Between a welding torch's copper neck and its contact tip goes a holder that passes on 200 A, the wire and the shielding gas. It sits inside the nozzle and gets hot.

Set z = 0 at the neck's end, positive toward the arc. The neck is 16 across and tapped M10 × 1, 12 deep. A ceramic insulator is screwed on the neck, and its front lip, 14.2 inside and 22 outside, ends at z = 2.8. The holder must keep it from unscrewing. The contact tip has an M6 thread 7 long and seats at z = 42. A wire liner 3 mm across runs through to the tip, and the gas comes along it. The gas must leave sideways into the nozzle, which is 20.5 inside from z = 6 to 42. The holder is changed with an ordinary spanner once the nozzle is off. One per robot, 400 a year.

Brass C360 conducts, turns quickly and does not seize in the copper neck. The piece is turned from bar, then milled and drilled.

An M10 × 1 stud screws into the neck, with a relief 8.5 across at its root so that the shoulder seats fully. That is the thinnest section: 37 mm² round the 5 mm bore, or 5.4 A/mm² at 200 A. A 14 mm neck passes through the insulator's lip, and a 17 mm collar in front of it stands 0.2 off the lip and keeps the insulator from backing off. Two flats on the collar, 15 apart, take the spanner.

The bore leaves 12.6 mm² round the 3 mm liner. Two 2 mm holes drilled right across, at z = 14 and 20 and square to each other, give four outlets with the same total area, so they do not throttle the gas. The 13 mm body ends at z = 42 with the M6 thread.

The model, in FreeCAD:

```python
"""Tip holder."""

import FreeCAD as App
import Part
from FreeCAD import Vector

# (diameter, z)
outside = [(9, -10), (10, -9.5)]
groove = [(10, -2), (8.5, -2), (8.5, 0)]  # its collar keeps the insulator on the neck
outside += groove + [
    (13, 0), (14, 0.5), (14, 3),
    (16, 3), (17, 3.5), (17, 7.5), (16, 8),
    (13, 8), (13, 41.5), (12, 42),
]
inside = [(5, -10), (5, 32), (6, 32), (6, 42)]

profile = [Vector(d / 2, 0, z) for d, z in outside + inside[::-1]]
face = Part.Face(Part.makePolygon(profile + profile[:1]))
body = face.revolve(Vector(0, 0, 0), Vector(0, 0, 1), 360)

# spanner flats
flats = [Part.makeBox(12, 26, 6, Vector(x, -13, 2.5)) for x in (7.5, -19.5)]

# gas holes
holes = [
    Part.makeCylinder(1, 16, Vector(-8, 0, 14), Vector(1, 0, 0)),
    Part.makeCylinder(1, 16, Vector(0, -8, 20), Vector(0, 1, 0)),
]

result = body.cut(flats + holes)
Part.show(result)
```
